Closes a toy drone's battery tray for good, and locks the battery in the drone until a finger releases it. Millimetres; x from the middle, y backward from the tray's nose, z up from the bay's floor.
- Tray: ABS, rim at z 9.8, 19.5 x 41.5 outside, 0.9 walls. The socket fills a notch in its front wall.
- Foam on the cell bears on the lid's underside at z 9.9.
- Beside the bay the drone has a ledge at z 7.1, 0.8 thick, with notches at y 32.6 to 36.7, out to x ±12.3.
- Exit: 24.4 wide above the ledge, under a wall with its lower edge at z 11.1, y 40.1 to 41.5.
- A ring crosses above z 12.2 from y 51.2.
- The finger comes from behind and below; 5 N at most.
- Holding load: 4.4 N backward.
- The maker's moulds have no slides.
- 200,000 needed yearly.

Lid and latch are one ABS moulding, which welds to the tray and is springy enough for the arms. A pointed ridge under the lid, 0.45 mm wide and 0.35 mm high, melts into the seam. Tongues inside the rim find the tray.

The latch is a stirrup. An arm runs along each side, clear of the cell, and a ribbed tab behind the drone's body joins them. Each barb drops 0.8 mm into a notch of the ledge. The arms are 2 mm wide and 1.8 mm thick up to the barb. Lifting the tab 23.5 mm from the root, the two need about 2.7 N to raise the barbs by 0.8 mm. From the barb on they are 2.1 mm thick, and the wall above the exit stops them.

A 2 mm lip under the tab gives the finger something to pull. The stirrup is 24 mm wide and fits only above the ledge, so the battery can't go in upside down. Leading edges are chamfered.

CAD program (CadQuery, mm):

```python
"""Battery lid. It is moulded with a sharp energy director, which the ultrasonic weld melts into a flat seam.

It is drawn as welded, with the flat seam; for the mould, welded = False gives the sharp director instead.
y = 0 lies 15.2 behind the tray's nose, and z = 0 lies 14.2 above the bay's floor.
"""

import math
import cadquery as cq

FIT = 0.1  # a moulding's tolerance
PLAY = 2 * FIT  # where two mouldings nest
WALL = 0.8
DRAFT = 0.7
BODY_REAR = 26.3
TUB_H = 7.9
BAY_H = 15
BAY_WINDOW_Y = (2, 21.5)
LEAD_IN, LEAD_IN_L = 0.4, 0.8  # on the edges that the battery meets on its way in
CASE_W, CASE_FRONT, CASE_WALL = 19.3, -15.2, 0.9
CASE_BOTTOM, CASE_TOP = WALL - BAY_H, -3.4
DIRECTOR_W, DIRECTOR_H, WELD_T = 0.45, 0.35, 0.1  # the ridge moulded under the lid, and the seam that it melts into
LID_Z = CASE_TOP - CASE_WALL
CASE_RIM = LID_Z - WELD_T
CASE_CORNER = 1.2
NOSE_CORNER = 2.2
SLIDE_PLAY = 0.3  # over the welded lid, and behind the latch's barbs
LATCH_IN, LATCH_W, LATCH_T, LATCH_END_T = 10, 2, 1.8, 2.1  # each arm is a thin spring up to its barb, and stiff from there on
LATCH_OUT, LATCH_FOOT = LATCH_IN + LATCH_W, WALL - TUB_H + PLAY
CHEEK_FRONT, LATCH_ROOT, LATCH_BLEND = 3, 9.5, 1
LATCH_BARB, BARB_L, BARB_LAND, LATCH_CATCH = 1, 3.5, 0.6, BAY_WINDOW_Y[1]
GRIP_FRONT, GRIP_END, GRIP_W, GRIP_T, GRIP_LIP = 26.9, 35.5, 10, 1.4, 2
CELL_FRONT = -10.2
CASE_RIB_AT = 6
SOCKET_W = 5.4
SOCKET_H = 2.1
SOCKET_KEY = 0.7
PIN_Z = LID_Z - SOCKET_H / 2


def lean(height, angle=DRAFT):
    return height * math.tan(math.radians(angle))


def key_outline(grow=0):
    """The section of the battery's socket: its two lower corners are cut off."""
    return (
        cq.Sketch()
        .rect(SOCKET_W + 2 * grow, SOCKET_H + 2 * grow)
        .vertices("<Y")
        .chamfer(SOCKET_KEY + 0.6 * grow)
        .reset()
    )


def case_outline(inset=0):
    return (
        cq.Sketch()
        .push([(0, (CASE_FRONT + BODY_REAR) / 2)])
        .rect(CASE_W + 2 * lean(CASE_RIM - CASE_BOTTOM) - 2 * inset, BODY_REAR - CASE_FRONT - 2 * inset)
        .reset()
        .vertices("<Y")
        .fillet(NOSE_CORNER - inset)
        .reset()
        .vertices(">Y")
        .fillet(max(CASE_CORNER - inset, 0.5))
        .reset()
    )


def socket_notch():
    """The socket looks out through the front wall."""
    return (
        cq.Workplane("XZ", origin=(0, CASE_FRONT, PIN_Z))
        .placeSketch(key_outline(FIT / 2))
        .extrude(1.5, both=True)
    )


def latch():
    """Two cheeks, their sprung arms with a barb under each, and the ribbed tab that joins them."""
    hook, top, barb = LATCH_CATCH - SLIDE_PLAY, LATCH_FOOT + LATCH_T, LATCH_FOOT - LATCH_BARB
    cheek, shoulder = LATCH_ROOT - 0.5, GRIP_FRONT + 3
    profile = [
        (CHEEK_FRONT, LATCH_FOOT + 2 * LEAD_IN),
        (CHEEK_FRONT + 2 * LEAD_IN_L, LATCH_FOOT),
        (hook - BARB_L, LATCH_FOOT),
        (hook - BARB_LAND, barb),
        (hook, barb),
        (hook, LATCH_FOOT),
        (shoulder, LATCH_FOOT),
        (shoulder, LATCH_FOOT + GRIP_T),
        (GRIP_FRONT, LATCH_FOOT + LATCH_END_T),
        (hook, LATCH_FOOT + LATCH_END_T),
        (hook - BARB_L, top),
        (LATCH_ROOT, top),
        (cheek, CASE_TOP),
        (CHEEK_FRONT + LEAD_IN_L, CASE_TOP),
        (CHEEK_FRONT, CASE_TOP - LEAD_IN),
    ]
    arm = (
        cq.Sketch()
        .polygon([*profile, profile[0]])
        .vertices(cq.selectors.NearestToPointSelector((LATCH_ROOT, top, 0)))
        .fillet(LATCH_BLEND)
        .reset()
    )
    arms = [
        cq.Workplane("YZ", origin=(x, 0, 0)).placeSketch(arm).extrude(LATCH_W)
        for x in (LATCH_IN, -LATCH_OUT)
    ]

    side = [(LATCH_OUT, GRIP_FRONT), (LATCH_OUT, shoulder + 1), (GRIP_W / 2, GRIP_END)]
    tab = (
        cq.Sketch()
        .polygon([*side, *[(-x, y) for x, y in reversed(side)], side[0]])
        .vertices("not <Y")
        .fillet(1.5)
        .reset()
    )
    stirrup = cq.Workplane("XY", origin=(0, 0, LATCH_FOOT)).placeSketch(tab).extrude(GRIP_T)

    # under the tab: two ribs, and a lip to pull by
    grips = (
        cq.Sketch()
        .push([(GRIP_FRONT + 2, LATCH_FOOT - 0.2), (GRIP_FRONT + 4.5, LATCH_FOOT - 0.2)])
        .trapezoid(1.2, 0.4, 60, angle=180)
        .reset()
        .polygon([
            (GRIP_END, LATCH_FOOT),
            (GRIP_END - GRIP_T, LATCH_FOOT),
            (GRIP_END - GRIP_T + 0.2, LATCH_FOOT - GRIP_LIP),
            (GRIP_END - 0.2, LATCH_FOOT - GRIP_LIP),
            (GRIP_END, LATCH_FOOT),
        ])
    )
    ribs = cq.Workplane("YZ").placeSketch(grips).extrude(GRIP_W / 2 - 0.5, both=True)

    # the lid runs out to the cheeks
    bridge = cq.Workplane("XY", origin=(0, CHEEK_FRONT + LEAD_IN_L, LID_Z)).box(
        2 * LATCH_IN, cheek - CHEEK_FRONT - LEAD_IN_L, CASE_WALL, centered=(True, False, False)
    )
    return stirrup.union(arms[0]).union(arms[1]).union(ribs).union(bridge)


def weld_ridge(width, height, taper=0):
    """A ridge under the lid, along the middle of the case's rim."""
    under = cq.Workplane("XY", origin=(0, 0, LID_Z))
    outer = under.placeSketch(case_outline((CASE_WALL - width) / 2)).extrude(-height, taper=taper)
    inner = under.placeSketch(case_outline((CASE_WALL + width) / 2)).extrude(-height, combine=False, taper=-taper)
    return outer.cut(inner).cut(socket_notch())


welded = True

ridge = weld_ridge(CASE_WALL, WELD_T) if welded else weld_ridge(DIRECTOR_W, DIRECTOR_H, 30)
inside = CASE_W / 2 + lean(CASE_RIM - CASE_BOTTOM) - CASE_WALL

# tongues that find the case
side_tongues = (
    cq.Workplane("XY", origin=(0, CELL_FRONT, LID_Z - CASE_WALL))
    .pushPoints([(way * (inside - CASE_WALL / 2 - FIT / 2), 0) for way in (1, -1)])
    .box(CASE_WALL, LATCH_ROOT - 1 - CELL_FRONT, CASE_WALL, centered=(True, False, False))
)
front_tongues = (
    cq.Workplane("XY", origin=(0, CASE_FRONT + CASE_WALL * 1.5 + FIT / 2, LID_Z - CASE_WALL))
    .pushPoints([(way * (CASE_RIB_AT - 0.5), 0) for way in (1, -1)])
    .box(3.6, CASE_WALL, CASE_WALL, centered=(True, True, False))
)

lid = (
    cq.Workplane("XY", origin=(0, 0, LID_Z))
    .placeSketch(case_outline())
    .extrude(CASE_WALL)
    .faces(">Z")
    .chamfer(LEAD_IN)
    .union(latch())
    .union(ridge)
    .union(side_tongues)
    .union(front_tongues)
)

result = lid
```
